The crank of a switch's snap mechanism swings about 100° on this fixed pivot, which stands out from a 3 mm steel frame with a 6.1 mm hole. The crank's bronze bush has an 8 mm bore, is 9 mm long from the frame's face and 12 mm across at its far end, where it lies flush with the crank; it must turn freely and not come off, and another part turns 15 mm from the frame's face. A spring pushes 220 N across the pivot, 10.8 mm from the frame, at each operation, and a hand pulling against welded contacts adds up to about 1,000 N, shared between the frame's two sides so that it hardly bends the pivot; 2,000 a year, greased, indoors.

This is a bearing as well as a fastener, so its shoulder is turned: 7.92 mm in the 8 mm bore, which leaves 0.08 mm for grease and zinc. It is 9.3 mm long against the bush's 9 mm, so upsetting the tail clamps the frame and never the bush.

The head is 15 mm across. It has to reach past the bush's 12 mm end and lap the crank itself, or the crank could work off the bush. At 2.4 mm thick it ends 11.7 mm from the frame, clear of the part that turns at 15 mm.

A 6 mm tail goes through the frame and is upset to 9 mm; C10C is soft enough for that. The tail is the weakest section. The spring bends it with 220 x 10.8 / 21.2 mm³ = 112 MPa, and welded contacts shear it with 1,000 / 28.3 = 35 MPa.

The model, in CadQuery:

```python
"""Crank rivet."""

import cadquery as cq

LEVER_T = 3
BUSH_BORE = 8
RIVETS = {  # shoulder diameter and length, tail diameter, grip, head diameter
    "Crank rivet": (BUSH_BORE - 0.08, 9.3, 6, LEVER_T, 15)}


def make_rivet(name):
    """A shoulder rivet or pin, its shoulder on z = 0; the tail is upset to 1.5 diameters."""
    d, length, tail, grip, head = RIVETS[name]
    return (
        cq.Workplane("XY")
        .circle(d / 2).extrude(length)
        .faces(">Z").workplane().circle(head / 2).extrude(0.3 * d)
        .faces("<Z").workplane().circle(tail / 2).extrude(grip)
        .faces("<Z").workplane().circle(1.5 * tail / 2).extrude(1.2)
    )


crank_rivet = make_rivet("Crank rivet")

result = crank_rivet
```
